One million flat battery cases a year need a gastight lid for a mouth 130 x 36 mm outside, with 2 mm corner radii and a 0.6 mm aluminium wall, against electrolyte and gas at up to 1.2 MPa. From the centre of its top it carries terminals at x = ±35 mm, each with a 13.6 mm sealing neck, a metal foot 26.5 mm across and 300 N pressing down; a burst disc 16 mm across and 0.3 mm thick under the centre, scored at 11 mm; and at x = -58 mm a rubber pin of 3.7 mm with a 4.4 x 0.5 mm head, under a flush cap of 7 x 0.6 mm. Below hangs an insulator with a rim 15.2 mm across and 0.7 mm high round each terminal, and 2 mm plastic pegs at ±12.5 and ±9.5 mm from each terminal's axis.

Everything meets in this plate, so each neighbour gets a shallow coined seat and the outline stays plain. It is stamped from aluminium 3003, 2.5 mm thick.

A 0.8 mm brim lies on the case's rim for a laser weld from the side, and a spigot with 0.1 mm clearance a side centres it.

Each terminal has a 13.7 mm hole in a seat 26.6 mm wide and 0.5 mm deep, which leaves 2 mm of metal under the foot. The vent hole is 12 mm, just wider than the score, with the disc's seat below. The fill hole is 3 mm, to squeeze the pin, and a pocket above it keeps the pin's head off the cap.

Underneath, recesses take the insulator's rims. Eight pits, wider inside than at the mouth, grip its staked pegs.

Local yield may start below 300 N near a terminal, and full gas pressure may bend the lid, so push and burst tests must settle the thickness.

The part in CadQuery (millimetres):

```python
"""Lid."""

import cadquery as cq

WIDTH = 130
THICK = 36
CORNER = 2
WALL = 0.6
BRIM, SPIGOT_GAP, SPIGOT_LEAD = 0.8, 0.1, 0.3  # the lid seats on the can's end by its brim
PITCH = 70
LID_T, POST_HOLE = 2.5, 13.7
SEAT, PLAY = 0.5, 0.1  # depth of the terminals' coined seats; play at all butt-welded seats
VENT_D, DISC_D, DISC_T = 12, 16, 0.3
FILL_X = -58
FILL_D, CAP_D, CAP_T, POCKET_D, POCKET_H = 3, 7, 0.6, 5.2, 0.8  # the pocket under the cap takes the pin's head
RING_FOOT_D = 26.5
RIM_H = 0.7
RIM_SEAT_D = 15.5
PEG_D = 2
PEG_GRID = (25, 19, 2, 2)
STAKE_D, STAKE_H = 2.2, 0.7  # the pegs are staked into pits that widen inward
POSTS = [(-PITCH / 2, 0), (PITCH / 2, 0)]  # negative, positive


def end_plate(thickness):
    """The spigot centres it in the can; the brim lies on the can's end and is laser-welded from the side."""
    inset = WALL + SPIGOT_GAP
    brim = cq.Workplane("XY").rect(WIDTH, THICK).extrude(-BRIM).edges("|Z").fillet(CORNER)
    spigot = (
        cq.Workplane("XY")
        .rect(WIDTH - 2 * inset, THICK - 2 * inset)
        .extrude(-thickness)
        .edges("|Z")
        .fillet(CORNER - inset)
        .faces("<Z")
        .edges()
        .chamfer(SPIGOT_LEAD)
    )
    return brim.union(spigot)


def staked_pegs():
    peg = cq.Solid.makeCone((PEG_D + PLAY) / 2, STAKE_D / 2, STAKE_H)
    return cq.Workplane("XY").rarray(*PEG_GRID).eachpoint(lambda loc: peg.moved(loc))


lid = (
    end_plate(LID_T)
    .faces(">Z")
    .workplane(origin=(0, 0, 0))
    .pushPoints(POSTS)
    .cboreHole(POST_HOLE, RING_FOOT_D + PLAY, SEAT)
    .pushPoints([(FILL_X, 0)])
    .cboreHole(FILL_D, CAP_D + PLAY, CAP_T)
    .pushPoints([(FILL_X, 0)])
    .hole(POCKET_D, CAP_T + POCKET_H)
)
lid = (
    lid.faces("<Z")
    .workplane(origin=(0, 0, 0))
    .pushPoints([(0, 0)])
    .cboreHole(VENT_D, DISC_D + PLAY, DISC_T)
    .pushPoints(POSTS)
    .hole(RIM_SEAT_D, RIM_H + PLAY)
)
for x, y in POSTS:
    lid = lid.cut(staked_pegs().translate((x, y, -LID_T)))

result = lid
```
